- Function: close the rear of a planet carrier, support the far ends of its axles, and hold the output against being pulled out.
- Depths run rearward from the face toward the planets.
- Axles: three 4 mm pins on a 17.7 mm circle, reaching 1.6 mm past the datum; 226 N each at peak, shared with the front flange.
- Flange posts: flat ends at 0, with M2 threads on an 11.2 mm radius, midway between the pins. The screw heads are 3.8 mm across and 2 mm high.
- Bearing: 30 mm bore, from 0.1 to 4.1 mm; its inner ring is 32.4 mm across.
- Rotor shaft: 5.0 mm across from 4.6 mm rearward. The gear on its front end, also 5.0 mm, must draw out through the plate.
- The spinning rotor's flat face starts at 5.4 mm, with a funnel at its centre at least 8 mm across down to 5.9 mm.
- Pull on the output: 200 N.
- Gear grease must not reach the motor.
- Yearly need: 20,000.

The plate has to be a bearing seat, an axle support and a seal within 6 mm. I press and sinter it in steel with its pocket formed, then turn seat, face and gland in one clamping.

- The floor is 2 mm thick, so the pins' 1.6 mm ends stay inside it. Their holes are 4.01 mm, a sliding fit, with a lead-in.
- The rim rises round a 26.8 mm pocket, in which the screw heads end 0.9 mm below the rim.
- The bearing seat is 29.98 mm, for bonding. Behind it a 32 mm collar stands 0.05 mm clear and backs the bond against the 200 N pull. It ends 0.5 mm short of the rotor.
- The gland's bore is 5.3 mm: the gear passes through it, and 0.15 mm remains round the shaft to hold back grease. Its nose tapers to 6.6 mm and reaches into the rotor's funnel.

The steel is phosphated and left unoiled for the bond.

The model, in CadQuery:

```python
"""Carrier plate, built rearward from its face toward the planets.

A name in _Z is a depth behind the actuator's mounting face, which lies PLATE_Z = 11.4 mm ahead of that face.
"""

from math import cos, radians, sin
import cadquery as cq

LEAD_IN = 0.3
SEAT_PLAY = 0.02
CLEAR = {2: 2.4, 2.5: 2.9, 3: 3.4}  # ISO 273 medium
OUT_BORE = 30
OUT_W = 4
PLATE_BEARING_Z = 11.5
FLANGE_SEAT_D = OUT_BORE - SEAT_PLAY
PLANETS, PLANET_W, END_PLAY = 3, 5, 0.2
SHIM_T = 0.2
RING_END_Z = PLATE_BEARING_Z + OUT_W
COLLAR_D = 32
PIN_D = 4
PIN_PCD = 17.7
PLANET_R = PIN_PCD / 2
FLANGE_T = 5.8
POST_R = 11.2
POST_ANGLE = 60
PLATE_Z = FLANGE_T + PLANET_W + 2 * SHIM_T + END_PLAY
PLATE_T, PLATE_POCKET_D, PLATE_PIN_HOLE = 2, 26.8, 4.01
COLLAR_PLAY, PLATE_END_Z = 0.05, 16.3  # the plate's collar stands behind the second bearing
GLAND_BORE, GLAND_D, GLAND_NOSE_D, GLAND_END_Z = 5.3, 8.6, 6.6, 17.3  # a gap seal round the shaft keeps the grease from the motor
SMALL_M = 2


def polar(radius, angle):
    return radius * cos(radians(angle)), radius * sin(radians(angle))


def spaced(count, first=0):
    return [first + k * 360 / count for k in range(count)]


PIN_POINTS = [polar(PLANET_R, a) for a in spaced(PLANETS)]
POST_POINTS = [polar(POST_R, a) for a in spaced(PLANETS, POST_ANGLE)]


def half_section(*corners):
    """A profile to revolve about Z, from corners given as (diameter, z)."""
    return cq.Workplane("XZ").polyline([(d / 2, z) for d, z in corners]).close()


collar, end, nose = RING_END_Z + COLLAR_PLAY - PLATE_Z, PLATE_END_Z - PLATE_Z, GLAND_END_Z - PLATE_Z
front = cq.Workplane(cq.Plane(origin=(0, 0, 0), xDir=(1, 0, 0), normal=(0, 0, -1)))

plate = (
    half_section((GLAND_BORE, 0), (FLANGE_SEAT_D, 0), (FLANGE_SEAT_D, collar), (COLLAR_D, collar), (COLLAR_D, end),
                 (PLATE_POCKET_D, end), (PLATE_POCKET_D, PLATE_T), (GLAND_D, PLATE_T), (GLAND_D, end),
                 (GLAND_NOSE_D, nose), (GLAND_BORE, nose))
    .revolve(360, (0, 0), (0, 1))
    .faces("<Z").edges(cq.selectors.RadiusNthSelector(-1)).chamfer(LEAD_IN)
    .faces(">Z").edges(cq.selectors.RadiusNthSelector(0)).chamfer(LEAD_IN)
)
plate = (
    plate.copyWorkplane(front)
    .pushPoints(PIN_POINTS)
    .cskHole(PLATE_PIN_HOLE, PIN_D + 2 * LEAD_IN, 90, PLATE_T)
)
plate = plate.copyWorkplane(front).pushPoints(POST_POINTS).hole(CLEAR[SMALL_M], PLATE_T)

result = plate
```
